This gear takes the drive from an offset motor pinion to the central input of a robot's slewing reducer. The pinion has 27 teeth of module 3, is 30 mm wide and stands 220.5 mm from the wheel's axis; the wheel sits on a Ø128 hub against a flat shoulder with eight M8 threads on Ø150, in a greased housing with 236 mm radius and 30 mm of height above that shoulder. It passes up to 219 N·m at about 680 rpm, starting and stopping all day, and 400 are made a year.

The centre distance fixes the tooth count: 2 × 220.5 / 3 − 27 = 120 teeth, 366 mm over the tips. At 219 N·m the tooth force is 219 / 0.18 = 1.2 kN. Spread over a 24 mm face, that is a nominal 1,217 / (24 × 3) = 17 MPa, so strength is no problem. The pinion is 3 mm wider on each side, which keeps full contact if the heights vary.

I turn the ring from heat-treated 42CrMo4 and hob it last. The teeth need no hardening afterwards, so the large thin ring is not distorted after cutting.

Only the rim has the full 24 mm. Inside Ø320 the web is 12 mm thick, which saves inertia at motor-side speed and sinks the M8 heads below the rim's top face. The Ø128 bore centres the wheel, and the screws clamp it.

CAD program (build123d, mm):

```python
"""J1 wheel."""

import math
from collections import namedtuple
from build123d import *

STOCK = 3
CLEARANCE = {3: 3.4, 4: 4.5, 5: 5.5, 6: 6.6, 8: 9, 10: 11, 12: 13.5, 14: 15.5, 16: 17.5}
UP = (0, 0, 1)


def polar(radius, angle, centre=(0, 0)):
    return (centre[0] + radius * math.cos(math.radians(angle)), centre[1] + radius * math.sin(math.radians(angle)))


def around(count, first=0):
    return tuple(first + k * 360 / count for k in range(count))


Seat = namedtuple("Seat", "at out d depth cored lead", defaults=(0, 1))           # a bore, its diameter before this cut, and its lead-in
Groove = namedtuple("Groove", "at out d width")
Holes = namedtuple("Holes", "spots out d depth thread length pitch", defaults=(0, 0, 0))


def face_at(at, out):
    """The plane of a face. Its X is the piece's, or the piece's Y where the face looks along X."""
    across = Vector(0, 1, 0) if abs(out[0]) > 0.5 else Vector(1, 0, 0)
    out = Vector(out).normalized()
    return Plane(at, (across - out * across.dot(out)).normalized(), out)


def circle_of(at, out, pcd, angles):
    return [tuple(face_at(at, out).from_local_coords(polar(pcd / 2, a))) for a in angles]


def clear(spots, out, size, depth):
    return Holes(spots, out, CLEARANCE[size], depth)


def outline(points, plane=Plane.XY):
    """A face with corners (x, y), or (x, y, radius) where they are round."""
    ends = []
    for before, here, after in zip([points[-1], *points[:-1]], points, [*points[1:], points[0]]):
        corner = Vector(here[:2])
        if len(here) < 3 or not here[2]:
            ends.append([corner])
            continue
        a, b = (Vector(before[:2]) - corner).normalized(), (Vector(after[:2]) - corner).normalized()
        half = math.acos(a.dot(b)) / 2
        run = here[2] / math.tan(half)
        ends.append([corner + a * run, corner + (a + b).normalized() * (here[2] / math.sin(half) - here[2]), corner + b * run])
    edges = []
    for here, after in zip(ends, [*ends[1:], ends[0]]):
        if len(here) == 3:
            edges.append(Edge.make_three_point_arc(*here))
        if (after[0] - here[-1]).length > 1e-6:
            edges.append(Edge.make_line(here[-1], after[0]))
    face = Face(Wire(edges))
    return plane * (face if face.normal_at().Z > 0 else -face)


def oblong(x0, y0, x1, y1, radius=0, plane=Plane.XY):
    return outline([(x0, y0, radius), (x1, y0, radius), (x1, y1, radius), (x0, y1, radius)], plane)


def spun(profile, place=Location()):
    """A solid of revolution about Z, from corners (radius, z) or (radius, z, fillet)."""
    return place * Solid.revolve(outline(profile, Plane.XZ), 360, Axis.Z)


def cutters(feature):
    """What a machined feature takes away."""
    if isinstance(feature, Holes):
        r, major = feature.d / 2, feature.thread / 2
        mouth = [(major, STOCK), (major, -feature.length), (r, -feature.length)] if major else [(r, STOCK)]
        profile = [(0, STOCK), *mouth, (r, -feature.depth), (0, -feature.depth - 0.6 * r)]
        return [spun(profile, face_at(spot, feature.out).location) for spot in feature.spots]
    plane = face_at(feature.at, feature.out)
    if isinstance(feature, Groove):
        return [Solid.make_cylinder(feature.d / 2, feature.width, plane.offset(-feature.width / 2))]
    if isinstance(feature, Seat):
        r, lead = feature.d / 2, feature.lead
        mouth = [(r + lead, STOCK + 0.5), (r + lead, 0), (r, -lead)] if lead else [(r, STOCK + 0.5)]
        return [spun([(0, mouth[0][1]), *mouth, (r, -feature.depth), (0, -feature.depth)], plane.location)]
    if isinstance(feature.size, tuple):
        length, width = feature.size
        return [Solid.extrude(oblong(-length / 2, -width / 2, length / 2, width / 2, 10, plane), plane.z_dir * 3 * STOCK)]
    return [spun([(feature.inner / 2, 0), (feature.size / 2, 0), (feature.size / 2, 3 * STOCK), (feature.inner / 2, 3 * STOCK)], plane.location)]


def machine(*features):
    """Cuts faces, seats and holes from the piece that is being built."""
    for feature in features:
        add(cutters(feature), mode=Mode.SUBTRACT)


J1_MODULE = 3
WHEEL_TEETH = 120
WHEEL_WIDTH = 24


def stepped(outside, inside=(), edge=0.5):
    """The profile of a turned piece from its steps (diameter, from, to), with its outer corners broken, but for those of screw holes."""
    corners = [(d / 2, z) for d, *ends in outside for z in ends]
    bore = [(d / 2, z) for d, *ends in inside for z in ends] or [(0, corners[0][1]), (0, corners[-1][1])]
    ring, profile = corners + bore[::-1], []
    ring = [p for p, q in zip(ring, [*ring[1:], ring[0]]) if p != q]
    for before, here, after in zip([ring[-1], *ring[:-1]], ring, [*ring[1:], ring[0]]):
        a, b = (Vector(here) - Vector(before)).normalized(), (Vector(after) - Vector(here)).normalized()
        if (here in corners or here[0] > 8) and a.cross(b).Z > 0.5:
            profile += [(round(p.X, 3), round(p.Y, 3)) for p in (Vector(here) - a * edge, Vector(here) + b * edge)]
        else:
            profile.append(here)
    return profile


BACKLASH, PRESSURE_ANGLE = 0.15, 20
CENTRE_HUB_D, WHEEL_WEB, WHEEL_PCD = 128, 12, 150
WHEEL = stepped([(J1_MODULE * (WHEEL_TEETH + 2), 0, WHEEL_WIDTH)], [(CENTRE_HUB_D, 0, WHEEL_WEB), (320, WHEEL_WEB, WHEEL_WIDTH)])
WHEEL_BOLTS = clear(circle_of((0, 0, WHEEL_WEB), UP, WHEEL_PCD, around(8)), UP, 8, WHEEL_WEB + 1)


def tooth_gaps(teeth, z):
    """The gaps of an involute wheel whose first tooth lies on +X."""
    pitch_r = J1_MODULE * teeth / 2
    base_r, root_r, tip_r = pitch_r * math.cos(math.radians(PRESSURE_ANGLE)), pitch_r - 1.25 * J1_MODULE, pitch_r + 1.1 * J1_MODULE
    involute = lambda r: math.tan(math.acos(base_r / r)) - math.acos(base_r / r)
    half_gap = lambda r: math.degrees((math.pi * J1_MODULE + 2 * BACKLASH) / (4 * pitch_r) + involute(r) - involute(pitch_r))
    start = max(base_r, root_r + 0.3 * J1_MODULE)
    radii = [start + (tip_r - start) * k / 4 for k in range(5)]
    flanks = [[Vector(polar(r, way * half_gap(r))) for r in radii] for way in (1, -1)]
    feet = [Vector(polar(root_r, way * 0.45 * half_gap(start))) for way in (1, -1)]
    rounds = [Edge.make_tangent_arc(flank[0], flank[0] - flank[1], foot) for flank, foot in zip(flanks, feet)]
    gap = Face(Wire([*map(Edge.make_spline, flanks), *rounds, Edge.make_line(*feet), Edge.make_line(flanks[0][-1], flanks[1][-1])]))
    return [Location((0, 0, z), (0, 0, angle)) * gap for angle in around(teeth, 180 / teeth)]


with BuildPart() as wheel:
    revolve(outline(WHEEL, Plane.XZ), Axis.Z)
    extrude(tooth_gaps(WHEEL_TEETH, -1), WHEEL_WIDTH + 2, dir=UP, mode=Mode.SUBTRACT)
    machine(WHEEL_BOLTS)

result = wheel.part
```
